- Ties two swinging leg plates into one frame, although two fixed body walls stand between them.
- Sideways distances are from the middle plane. Heights are from the centre of the leg plates' slots, along the slots.
- Body walls: 18.75 to 21.25 mm out. Each has a curved window that lets a bridge through between heights of about 5 and 12 mm, and a slit below it, 3.7 mm wide, for threading the part in.
- Leg plates: 21.85 to 24.35 mm out, each with a slot of 20.9 × 2.4 mm.
- The frame swings 10° and must not rub on the walls. This part ends the swing against the window's front edge.
- A rubber band hooks over each end, outside the leg.
- Light loads, no glue. 200 a year.

The walls stay still while this plate swings, so it has to straddle them. It is laser-cut from 2.5 mm linden plywood, 58 mm wide and 26.5 mm high, with an open slit for each wall.

Each slit runs from 18.15 to 21.85 mm out, which leaves 0.6 mm on both faces of the wall. Above it, a neck 6 mm high, from 5.5 to 11.5 mm, joins the middle to the tab. The neck travels in the wall's window and is also the stop for the open leg.

The tabs are 21 mm high and grip the 20.9 mm slots, which keeps the two legs parallel. The neck stands 1 mm higher than the tab, and that shoulder sets the leg's inner face.

The tabs reach 29 mm, 4.65 mm past the leg, so the band has something to hook over. The middle hangs down to 15 mm below the slots' centre.

The part in CadQuery (millimetres):

```python
"""Shin."""

import cadquery as cq

PLY = 2.5  # linden (shina) craft plywood, a special order; set it to each batch of sheet
SIDE_Y = 20
INSIDE = SIDE_Y - PLY / 2
LEG_GAP = 0.6
LEG_Y = SIDE_Y + PLY + LEG_GAP
LEG_INSIDE = LEG_Y - PLY / 2
SHIN_TAB = 21
SHIN_TAB_Y = 29
SHIN_APRON = 15
SHIN_NECK, SHIN_SHOULDER = 6, 1
SHIN_TOP = SHIN_TAB / 2 + SHIN_SHOULDER


def both_sides(half):
    """The corners of a right half, and then their mirror image."""
    return half + [(-x, y) for x, y in reversed(half)]


# It straddles the two body walls, which pass through its two slits
tab, neck, apron = SHIN_TAB / 2, SHIN_TOP - SHIN_NECK, INSIDE - LEG_GAP
right = [(apron, -SHIN_APRON), (apron, neck), (LEG_INSIDE, neck), (LEG_INSIDE, -tab),
         (SHIN_TAB_Y, -tab), (SHIN_TAB_Y, tab), (LEG_INSIDE, tab), (LEG_INSIDE, SHIN_TOP)]
shin = (
    cq.Workplane("XY")
    .polyline(both_sides(right))
    .close()
    .extrude(PLY / 2, both=True)
    .edges("|Z").edges("<Y").fillet(1)
    .edges("|Z").edges("<X or >X").fillet(0.8)
)

result = shin
```
